- Purpose: to join two upright steel frames that form a pocket for a fork truck's tine, so that a knock on one is shared by both.
- Datum: the point midway between the frames, on the top of the foot plate below.
- The frames' inner faces stand 207.5 mm to either side. They are 15 mm thick, and 76 mm wide where they meet the foot.
- The tine's opening begins 67.5 mm above the datum; the tie must stay below it.
- Two M16 cap screws with 24 mm heads hold the foot, 160 mm to either side of the datum. They must be fitted and tightened from above with the tie in place.
- Load: a tine strikes one frame with 5 kN along the pocket, 105 mm above the foot.
- Yearly need: 120.

A frame struck alone would bend at its 76 × 15 mm root: 5 kN × 105 mm over 2,850 mm³ is 184 MPa, over three quarters of the yield of S235. Joining the two frames roughly halves that.

The tie is a flat plate, 415 mm long to fill the gap between the frames, 64 mm wide and 15 mm thick. Two 30 mm holes stand over the foot's screws, so a 24 mm head and its key pass through. Beside each hole 17 mm of plate is left on either side. The tie's middle lies 52 mm above the foot, half as high as the blow, so it must pass on more than the blow itself to share the bending: about 6 kN, or 12 MPa on that section of 510 mm². The leaning frames also bend the tie, by about 50 N m at the hole; over 1,275 mm³ that is 39 MPa. Together they make about 51 MPa, under a quarter of the yield.

It is cut from S235 plate, like the steel it is welded to, and needs no machining. It is painted after welding.

CAD program (CadQuery, mm):

```python
"""Fork tie. The origin is the middle of its underside, 44.5 mm above the brief's datum."""

import cadquery as cq

FORK_X = 215
FORK_T = 15
FORK_SCREW_X = 160

thickness = FORK_T

result = (
    cq.Workplane("XY")
    .rect(2 * FORK_X - FORK_T, 64)
    .pushPoints([(-FORK_SCREW_X, 0), (FORK_SCREW_X, 0)])
    .circle(30 / 2)
    .extrude(thickness)
)
```
